Inside a drone's removable nose, a satellite receiver with a compass (56 mm across, 48 g) and an airspeed sensor (24 x 30 mm, 8 g) need a level support that stays on the aircraft. It stands out from a 3 mm frame, whose front face is the datum. The frame has two slots, 20.2 x 3.2 mm, 22 mm each side of the centreline. The receiver sits 144 mm ahead on the centreline and the sensor 74 mm ahead, 18 mm to the left. Underneath are a 3 mm upright gusset on the centreline and a plug socket 10 mm wide, 24 mm to the left and 54 to 68 mm ahead. The nose's inner lip passes 196 mm ahead; landings reach 6 g, and 80 are needed a year.

The load is tiny: 48 g at 6 g is 2.8 N, which bends the shelf's root with 0.4 N m, and the gusset takes most of that. The compass rules out steel. I use 3 mm aircraft plywood, laser-cut and varnished except where it is bonded.

Two 20 mm tabs fill the frame's slots through its full thickness, so the shelf locates itself while the glue sets. It is 70 mm wide, which leaves 7 mm each side of the receiver, and 179 mm long, which stays 17 mm short of the nose's lip. The front corners have a 25 mm radius.

Six 22 mm holes remove nearly a fifth of the area. They miss the gusset, the airspeed sensor and the socket, which all need a surface to bond to.

The model, in OpenSCAD:

```openscad
// Nose shelf.
//
// The frame's front face lies at y = -366, since y counts from the wing's mid-chord. Ahead is -y, left is +x,
// and z = 0 is the sheet's mid-plane.

$fn = 96;

PLY = 3;  // frames and floors of varnished aircraft plywood
POD_FRONT = -366;
NOSE_FRAME_Y = POD_FRONT + PLY / 2;
SHELF_W = 70;
SHELF_FRONT = -545;
CORNER_R = 25;
TAB_X = 22;
TAB_W = 20;
GNSS_Y = -510;
HOLE_R = 11;

// A piece of sheet about its own mid-plane.
module flat(thick = PLY) {
    linear_extrude(height = thick, center = true) children();
}

rear = NOSE_FRAME_Y - PLY / 2;

module outline() {
    hull() {
        for (side = [-1, 1])
            translate([side * (SHELF_W / 2 - CORNER_R), SHELF_FRONT + CORNER_R])
                circle(r = CORNER_R);
        translate([-SHELF_W / 2, SHELF_FRONT + CORNER_R])
            square([SHELF_W, rear - SHELF_FRONT - CORNER_R]);
    }
}

module shelf() {
    difference() {
        union() {
            outline();
            // each tab reaches back into the shelf by its own depth
            for (x = [-TAB_X, TAB_X])
                translate([x - TAB_W / 2, rear - PLY])
                    square([TAB_W, 2 * PLY]);
        }
        for (p = [[-16, -396], [16, -396], [-16, -430], [-16, -464], [-14, GNSS_Y], [14, GNSS_Y]])
            translate(p) circle(r = HOLE_R);
    }
}

flat() shelf();
```
